A pair of wheels under a paving clamp is set in height by a hand crank. This part turns in a fixed post and moves the wheel leg up and down, without rising itself.

Heights are from the underside of the post's cap:

- The leg carries an M16 x 2 nut, 20 mm long. It travels from -125 mm (its lower end) to -15 mm (its upper end).
- A collar with a 16 mm bore is welded to this part from -12 to 0 mm and bears on the cap.
- The cap is 20 mm thick with a 16.5 mm bore.
- Above it the crank's head has a 16.5 mm socket that ends at +47 mm. A 6 mm pin crosses it at +33 mm.
- Load: 2.6 kN upward when the clamp is dropped on one wheel pair.
- Wet sand. 600 a year.

The nut fixes the M16 thread, and 2.6 kN on its 157 mm² is only 17 MPa, so ordinary S355 bright bar does. The bar's 16 mm also fits the collar and runs in the cap without turning. It is cut to 191 mm.

The thread is rolled over the lower 132 mm, from -145 to -13 mm, which are first turned down to its pitch diameter. It ends 2 mm above the nut's highest place and just under the collar, which therefore sits on plain bar. At the lowest setting 20 mm of thread still stick out below the nut, so the nut stays fully engaged.

The upper end stops at +46 mm, 1 mm short of the socket's floor, so the head can be drawn down on its seat without the bar bottoming. A 6 mm cross hole, 178 mm from the lower end, takes the pin. Both ends are chamfered 0.5 mm.

The part in CadQuery (millimetres):

```python
"""Wheel spindle. It stands on z = 0, its lower end, so that the underside of the post's cap is at z = 145. The two height constants count from 400 below that underside."""

import cadquery as cq

M16 = 16
EDGE = 0.5  # chamfer
COLLAR = (36, 16, 6)  # diameter and length of a collar that isn't used here, and the cross pin, which is
WHEEL_SPINDLE_ZS = (255, 446)
CRANK_PIN_Z = 433


def rod(d, length, pin=0, *pin_zs, edge=EDGE):
    """A straight rod from z = 0 up, with chamfered ends and cross holes if it is pinned."""
    part = cq.Workplane("XY").circle(d / 2).extrude(length).edges("%CIRCLE").chamfer(edge)
    for z in pin_zs:
        part = part.cut(cq.Workplane("XZ").center(0, z).circle(pin / 2).extrude(d, both=True))
    return part


result = rod(M16, WHEEL_SPINDLE_ZS[1] - WHEEL_SPINDLE_ZS[0], COLLAR[2], CRANK_PIN_Z - WHEEL_SPINDLE_ZS[0])
```
